A warning beacon of 0.3 kg with its mounting ring stands over a detector tube on a robot's equipment box. Four of these parts carry it, at x = ±22 and y = ±39 from the beacon's axis. The box lid, 3 mm thick, is the datum; the ring's underside is at 73 mm, just over the tube's clamps, which reach 72 mm. The clamps begin at x = ±30, and the tube between them is 50 mm across. Lid and ring, the latter 6 mm thick, have 4.5 mm holes for screws. Branches may push the beacon's top, 159 mm up, with 50 N. It stands in the rain, and 20 are needed a year.

Each post is a 73 mm length of 10 mm bright bar. At 10 mm it stays 3 mm clear of the clamps and 9 mm clear of the tube, and its ends still have a good seat round an M4 thread.

A 50 N push sideways gives each post 12.5 N, which bends it with about 5 MPa. It also tips the beacon, which pulls on a post with up to about 80 N. Neither troubles 6061 aluminium or an M4 screw, so a thicker post would only add weight.

Both ends have the same thread, 11 mm deep. That takes the 10 mm left of a 16 mm countersunk screw after the ring, and the post can't be fitted upside down. The bar's own surface is the finished diameter: the lathe faces, chamfers and taps the ends, and then the post is painted.

The model, in build123d:

```python
"""Beacon post."""

from build123d import *

X, Y, Z = Vector(1, 0, 0), Vector(0, 1, 0), Vector(0, 0, 1)
PITCH = {3: 0.5, 4: 0.7, 5: 0.8, 6: 1, 8: 1.25, 12: 1.5, 16: 1.5}
CLEARANCE = {3: 3.4, 4: 4.5, 5: 5.5, 6: 6.6, 8: 9}
HEAD = {3: 5.5, 4: 7, 5: 8.5, 6: 10, 8: 13}
BELT_TOOTH = 3.4
WHEEL_R = 91
WHEEL_W = 38
IDLER_R = 52.8
WHEEL_HUB_R, WHEEL_NOSE = 17, 14  # the nose brings the wheel's outer bearing close to its plate
GUIDE_W, GUIDE_H, GUIDE_PLAY = 8, 7, 0.5  # the belt's guide rib runs in a groove of each wheel
CENTRE_PLATE_T = 2
END_INNER_T = 3
CENTRE_IN, CENTRE_OUT, END_IN, END_OUT = 186, 266, 139, 211  # faces between which the belts run
ROLLER_D, ROLLER_AXLE_D, SPACER_D = 24, 10, 14
TOP_ROLLER_D = 50
TOP_ROLLER_W = 10
JACK_BLOCK = (26, 10, 12)
COLLAR_D = 20
CLAMP_GAP = 0.2
SHAFT_D = 20
SHAFT_BODY = 23
HEX = 17
HUB_D = 28
WHEEL_HUB_L = 24
WASHER_T = 4
END_PLAY = 0.5
SPROCKET_D = 47
SPROCKET_T = 5.2
INNER_CHAIN_Y, OUTER_CHAIN_Y, SPROCKET_L, THRUST_T, THRUST_PLAY = 83, 159, 17, 1, 0.2
BOSS_D = 68
BOSS_PILOT = 50
BOSS_SUNK = 2
BOSS_FLANGE = 14
BOSS_SPIGOT = 46
SLEEVE_L = 24
TRUNNION_IN = 91
TRUNNION_OUT = 144
TRUNNION_D = 40
TRUNNION_SEAT = 44
TRUNNION_FLANGE_D = 70
TRUNNION_FLANGE = 6
MOTOR_SHAFT = 12
SEAT_GRIP, JOURNAL_GRIP = 0.02, 0.01  # off a bearing's seat, onto its journal
CLOSE = 0.02  # off a journal that slides into its ring and is held by retaining compound: a thin bearing is pressed by its outer ring only
SLIDE, WIDE_SLIDE = 0.04, 0.1  # off a shaft or pilot that slides into its bore; the second from 40 across
ACETAL_GRIP = 0.08  # of a press fit with acetal, which also lies against a shoulder
BEARINGS = {"6004": (20, 42, 12), "6001": (12, 28, 8), "6804": (20, 32, 7), "6805": (25, 37, 7), "6808": (40, 52, 7), "71910": (50, 72, 12), "HK2016": (20, 26, 16)}
CASE_BEARING = 45
CASE_SEAL = (35, 5.5)
CASE_LIP = (27, 1.5)
CASE_SEAL_Z = CASE_BEARING + BEARINGS["6805"][2]
CASE_HUB_END = CASE_SEAL_Z + CASE_SEAL[1] + CASE_LIP[1]
SIDE_T = 10
HULL_Y = 124
HULL_TOP = 212
ARM_FACE = HULL_Y + SIDE_T
DECK_T = 3
DECK_Z = HULL_TOP + DECK_T
BOX_Y = 112
BOX_LOW = 40
BATTERY = (95, 98, 151)
FRAME_H = 15
FRAME_BASE = 2.5
PAD_SQUEEZED = 3.5
BATTERY_Z = BOX_LOW + FRAME_BASE + PAD_SQUEEZED
FRAME_TOP = BATTERY_Z + BATTERY[2] + PAD_SQUEEZED + FRAME_BASE
MODULE = 1.5
PINION_TEETH = 20
PITCH_PINION_TEETH = 17
PITCH_FACE = 20
BASE_T = 12
SLEW_TEETH, SLEW_FACE = 80, 12
HOUSING_D = 80
HOUSING_L = 46
HOUSING_FLANGE = 5
HOUSING_TOP = DECK_Z + BASE_T + HOUSING_FLANGE
GEAR_BORE = 52
GEAR_HUB_L = 19
SPINDLE_BORE = 37
SPINDLE_TOP = 290
LOCKNUT_T = 14
SPINDLE_THREAD_L = 16.5
TURRET_Y = 78
TURRET_LOW = 296
UPRIGHT_Y = 110
GIRDER_T = 5
GIRDER_Y = 103
GIRDER_TIP_Y = 69
SQUARE = 14
ROOT_HUB_D = 40
ROOT_HUB_L = 14
PIN_D, BUSH_D, BUSH_FLANGE, BUSH_PLAY, PIN_L, ROOT_D = 10, 14, 2, 0.2, 10, 24
LINK_T = 4
STEM_D = 25
STEM_BACK = 190
STEM_IN = 40
LINK_Y = GIRDER_TIP_Y - BUSH_FLANGE - LINK_T
FERRULE_L = 50
TAIL_TOP = 505
TAIL_LID_T = 3
TUBE_D = 50
TUBE_WALL = 2
CAP_L = 18
CAP_IN = 14
TUBE_SLEEVE_L = 70
CAP_D, CAP_SEAL = 54, (3.5, 3)  # the black ring under each cap, free and squeezed
BEACON_Z = 581


def tube(outside, inside, length):
    return [(outside, length)], [(inside, length)] if inside else []


def seat(bearing):
    return BEARINGS[bearing][1] - SEAT_GRIP, BEARINGS[bearing][2]


def journal(bearing):
    return BEARINGS[bearing][0] + JOURNAL_GRIP, BEARINGS[bearing][2]


def close_journal(bearing):
    return BEARINGS[bearing][0] - CLOSE, BEARINGS[bearing][2]


def grooved(d, length, rib):
    """A wheel's rim, with a groove for as much of the belt's rib as stands in it."""
    side = (length - GUIDE_W) / 2 - GUIDE_PLAY
    return [(d, side), (d - 2 * (rib + GUIDE_PLAY), GUIDE_W + 2 * GUIDE_PLAY), (d, side)]


def half_roller(d, width=None):
    """One of a pair, neck to neck; the outer one goes on after the belt, whose rib so climbs nothing."""
    (_, side), (neck, groove), _ = grooved(ROLLER_D, CENTRE_GAP - 1, GUIDE_H - BELT_TOOTH)
    return [*([(neck, side - width), (d, width)] if width else [(d, side)]), (neck, groove / 2)], [(ROLLER_AXLE_D + 0.2, side + groove / 2)]


CENTRE_GAP, END_GAP = CENTRE_OUT - CENTRE_IN, END_OUT - END_IN
SPROCKET_IN, BEARING_Y, MOTOR_SOCKET_Y = INNER_CHAIN_Y - SPROCKET_T / 2, BOX_Y + SIDE_T - BOSS_SUNK, HULL_Y + 5
CENTRE_WHEEL_Y = (CENTRE_IN + CENTRE_OUT - WHEEL_W) / 2
RACE_IN, RACE_OUT, SEAL_Y = TRUNNION_IN - THRUST_T - THRUST_PLAY, TRUNNION_OUT + THRUST_T, HULL_Y + SIDE_T - BOSS_SUNK + BEARINGS["6004"][2] + 1
TEETH, WHEEL_SEAT, ROOT_PIN = (SPROCKET_D, SPROCKET_T), (SHAFT_D - SLIDE, WHEEL_HUB_L - END_PLAY), (PIN_D, GIRDER_T + PIN_L)
ROOT_END = [(SHAFT_D - CLOSE, SIDE_T - 2), (SHAFT_D - SLIDE, GIRDER_Y - TURRET_Y - SIDE_T + 2), ROOT_PIN]
IDLER_SEAT, COLLAR_L = (BEARINGS["6001"][1] - ACETAL_GRIP, BEARINGS["6001"][2]), (END_GAP - WHEEL_W) / 2
IDLER_END = [(12 - SLIDE, COLLAR_L - CLAMP_GAP), journal("6001")]
NEEDLE_SEAT = (BEARINGS["HK2016"][1] - 0.03, BEARINGS["HK2016"][2])  # R6, for a drawn cup in light alloy
TRUNNION = ([(TRUNNION_D - WIDE_SLIDE, BOX_Y - TRUNNION_IN), close_journal("6808"), (TRUNNION_SEAT - WIDE_SLIDE, ARM_FACE - BOX_Y - BEARINGS["6808"][2]), (TRUNNION_FLANGE_D, TRUNNION_FLANGE), (38, 4)],
            [NEEDLE_SEAT, (23, TRUNNION_OUT - TRUNNION_IN - 2 * NEEDLE_SEAT[1]), NEEDLE_SEAT])
PINION = [(22, GEAR_HUB_L - SLEW_FACE + 3), (MODULE * (PINION_TEETH + 2), SLEW_FACE + 2)]
TURNED = {
    "track wheel": ([*grooved(2 * WHEEL_R, WHEEL_W, GUIDE_H), (2 * WHEEL_HUB_R, WHEEL_NOSE)], [(HEX, WHEEL_HUB_L), (25, 6 + WHEEL_NOSE), seat("6001")]),
    "idler": (grooved(2 * IDLER_R, WHEEL_W, GUIDE_H - BELT_TOOTH), [IDLER_SEAT, (24, WHEEL_W - 16), IDLER_SEAT]),
    "centre stub": ([(22, (CENTRE_GAP - WHEEL_W) / 2 - WHEEL_NOSE - 1), (16, 1), journal("6001")], []),
    "end stub": ([(22, (END_GAP - WHEEL_W) / 2 - WHEEL_NOSE - 1), (16, 1), journal("6001")], []),
    "axle boss": ([(BOSS_PILOT - WIDE_SLIDE, BOSS_SUNK), (BOSS_D - WIDE_SLIDE, BOSS_FLANGE), (BOSS_SPIGOT, END_INNER_T)], [seat("6004"), (38, 7)]),
    "trunnion": TRUNNION,
    "drive trunnion": TRUNNION,
    "centre shaft": ([(SHAFT_D - SLIDE, HULL_Y + SIDE_T - BOSS_SUNK - MOTOR_SOCKET_Y), journal("6004"), (25, 1), (HUB_D, OUTER_CHAIN_Y - SPROCKET_T / 2 - SEAL_Y), TEETH,
                      (close_journal("6805")[0], ARM_FACE + CASE_HUB_END - OUTER_CHAIN_Y - SPROCKET_T / 2), (SHAFT_BODY, CENTRE_WHEEL_Y - ARM_FACE - CASE_HUB_END), WHEEL_SEAT], []),
    "hinge shaft": ([TEETH, (HUB_D, RACE_IN - SPROCKET_IN - SPROCKET_T), (SHAFT_D - 0.01, RACE_OUT - RACE_IN), (SHAFT_D - SLIDE, SPROCKET_L - END_PLAY)], []),
    "end shaft": ([TEETH, (SHAFT_BODY, BEARING_Y - SPROCKET_IN - SPROCKET_T), journal("6004"), (SHAFT_D - SLIDE, SLEEVE_L + WHEEL_HUB_L - END_PLAY)], []),
    "sprocket": ([(HUB_D, OUTER_CHAIN_Y - SPROCKET_T / 2 - RACE_OUT), TEETH, (HUB_D, RACE_OUT + SPROCKET_L - OUTER_CHAIN_Y - SPROCKET_T / 2)], [(HEX, SPROCKET_L)]),
    "seal sleeve": tube(HUB_D, SHAFT_D + 0.1, SLEEVE_L),
    "end washer": tube(24, 0, WASHER_T + 1),
    "centre spacer": tube(SPACER_D, 0, CENTRE_GAP),
    "end spacer": tube(SPACER_D, 0, END_GAP),
    "centre standoff": tube(SPACER_D, 0, CENTRE_IN - CENTRE_PLATE_T - ARM_FACE),
    "end standoff": tube(16, 9, BOSS_FLANGE),
    "centre roller": half_roller(ROLLER_D),
    "top roller": half_roller(TOP_ROLLER_D, TOP_ROLLER_W),
    "end roller": (grooved(ROLLER_D, END_GAP - 1, GUIDE_H - BELT_TOOTH), [(ROLLER_AXLE_D + 0.2, END_GAP - 1)]),
    "centre roller axle": tube(ROLLER_AXLE_D, 0, CENTRE_GAP),
    "top roller axle": tube(ROLLER_AXLE_D, 0, CENTRE_GAP + CENTRE_PLATE_T + JACK_BLOCK[2] + 1),
    "end roller axle": tube(ROLLER_AXLE_D, 0, END_GAP),
    "idler axle": ([*IDLER_END, (15, WHEEL_W - 2 * BEARINGS["6001"][2]), *IDLER_END[::-1]], []),
    "idler collar": ([(COLLAR_D, COLLAR_L - 2), (16, 2)], [(12.1, COLLAR_L)]),
    "pitch pinion": tube(MODULE * (PITCH_PINION_TEETH + 2), MOTOR_SHAFT, PITCH_FACE),
    "battery post": tube(8, 0, FRAME_TOP - BOX_LOW - 2 * FRAME_H),
    "slew housing": ([(HOUSING_D - WIDE_SLIDE, HOUSING_L - HOUSING_FLANGE), (106, HOUSING_FLANGE)], [seat("71910"), (67, HOUSING_L - 24), seat("71910")]),
    "slew spindle": ([(50, SPINDLE_THREAD_L), (close_journal("71910")[0], LOCKNUT_T + 2 + HOUSING_L - SPINDLE_THREAD_L), (GEAR_BORE - WIDE_SLIDE, GEAR_HUB_L), (60, SPINDLE_TOP - HOUSING_TOP - GEAR_HUB_L), (40, 4)], [(SPINDLE_BORE, SPINDLE_TOP + 4 - HOUSING_TOP + HOUSING_L + LOCKNUT_T + 2)]),
    "slew gear": ([(60, GEAR_HUB_L - SLEW_FACE), (MODULE * (SLEW_TEETH + 2), SLEW_FACE)], [(GEAR_BORE, GEAR_HUB_L)]),
    "turret pinion": (PINION, [(MOTOR_SHAFT, GEAR_HUB_L + 5)]),
    "slew pinion": ([*PINION, (SHAFT_BODY, 1), close_journal("6804")], [(MOTOR_SHAFT, GEAR_HUB_L + 6 + BEARINGS["6804"][2])]),
    "turret flange": ([(130, TURRET_LOW - SPINDLE_TOP + 2)], [(122, 2), (40.1, TURRET_LOW - SPINDLE_TOP)]),
    "root shaft": ([*ROOT_END[::-1], (ROOT_D - SLIDE, 2 * TURRET_Y), *ROOT_END], []),
    "girder hub": tube(ROOT_HUB_D, SQUARE - 1, ROOT_HUB_L),
    "upright spacer": tube(16, 6.6, UPRIGHT_Y - TURRET_Y - SIDE_T),
    "pivot bush": ([(20, BUSH_FLANGE - BUSH_PLAY), (BUSH_D + ACETAL_GRIP, PIN_L - BUSH_FLANGE - BUSH_PLAY)], [(PIN_D + 0.2, PIN_L - 2 * BUSH_PLAY)]),
    "tip rod": tube(SPACER_D, 0, 2 * LINK_Y),
    "stem": tube(STEM_D, 10, STEM_BACK + STEM_IN),
    "ferrule": ([(40, 8), (52, FERRULE_L - 8)], [(STEM_D + 0.1, 14), (44, FERRULE_L - 14)]),
    "tube cap": ([(TUBE_D - 2 * TUBE_WALL - 0.2, CAP_IN + CAP_SEAL[1]), (CAP_D, CAP_L - CAP_SEAL[1])], [(36, CAP_IN + CAP_L - 9), (0, 9)]),
    "tube sleeve": ([(CAP_D, TUBE_SLEEVE_L / 2), (CAP_D - 1, TUBE_SLEEVE_L / 2)], [(TUBE_D + 0.2, TUBE_SLEEVE_L)]),
    "beacon post": tube(10, 0, BEACON_Z - TAIL_TOP - TAIL_LID_T),
}


def at(point, axis=Z, x=None):
    """A place whose z points along axis."""
    axis = Vector(axis).normalized()
    return Location(Plane(origin=Vector(point), z_dir=axis, x_dir=x or (Y if abs(axis.X) > 0.9 else (X - axis * axis.X))))


def length_of(name):
    return sum(length for _, length in TURNED[name][0])


def half_section(outside, inside, edge=0.5):
    """Corners (r, z) of a turned piece, up the outside and down the bore, with its outer corners chamfered."""
    def stairs(steps):
        z, out = 0, []
        for d, length in steps:
            out += [(d / 2, z), (d / 2, z + length)]
            z += length
        return out
    up = stairs(outside)
    corners = up + (stairs(inside) or [(0, 0), (0, up[-1][1])])[::-1]
    corners = [c for k, c in enumerate(corners) if c[0] or corners[k - 1][0] or corners[(k + 1) % len(corners)][0]]
    out = []
    for k, b in enumerate(corners):
        a, c = Vector(corners[k - 1]) - Vector(b), Vector(corners[(k + 1) % len(corners)]) - Vector(b)
        cut = min(edge, a.length / 3, c.length / 3)
        convex = b[0] and c.cross(a).Z > 0 and cut > 0.15
        out += [(round(b[0] + v.normalized().X * cut, 3), round(b[1] + v.normalized().Y * cut, 3)) for v in (a, c)] if convex else [b]
    return out


def section(corners):
    """A half section, to be revolved about z."""
    return Plane.XZ * Face(Wire.make_polygon([(r, z, 0) for r, z in corners]))


def turn(name):
    revolve(section(half_section(*TURNED[name])), Axis.Z)


def hole_section(kind, d, depth):
    """Half section of a hole that goes down from z = 0."""
    r = CLEARANCE[d] / 2 if kind in ("clear", "sunk", "counterbored") else d / 2
    if kind == "tap":
        core, end = (d - PITCH[d]) / 2, depth + 2 * PITCH[d]
        return [(0, 0), (r, 0), (r, -depth), (core, -depth), (core, -end), (0, -end - 0.6 * core)]
    if kind == "socket":
        return [(0, 0), (r, 0), (r, -depth), (r - 0.1, -depth), (r - 0.1, -depth - 1), (0, -depth - 1 - 0.6 * (r - 0.1))]
    if kind == "blind":
        return [(0, 0), (r, 0), (r, -depth), (0, -depth - 0.6 * r)]
    if kind == "sunk":  # ISO 10642
        return [(0, 0), (1.12 * d, 0), (r, r - 1.12 * d), (r, -depth), (0, -depth)]
    if kind == "counterbored":  # ISO 4762
        return [(0, 0), (HEAD[d] / 2 + 0.25, 0), (HEAD[d] / 2 + 0.25, -d - 0.2), (r, -d - 0.2), (r, -depth), (0, -depth)]
    return [(0, 0), (r, 0), (r, -depth), (0, -depth)]


def holes(kind, d, depth, places):
    """Kinds: tap, socket (reamed) and blind; thread, clear, sunk, counterbored, ream, drill and jig (through; jig is held to 0.08)."""
    with Locations(*places):
        add(Solid.revolve(section(hole_section(kind, d, depth)), 360, Axis.Z), mode=Mode.SUBTRACT)


def end_holes(name, low, high):
    """Tapped holes (size, depth) in both ends of a turned piece."""
    holes("tap", *low, [at((0, 0, 0), -Z)])
    holes("tap", *high, [at((0, 0, length_of(name)))])


name = "beacon post"
low = (4, 11)
high = None

with BuildPart() as part:
    turn(name)
    end_holes(name, low, high or low)

result = part.part
```
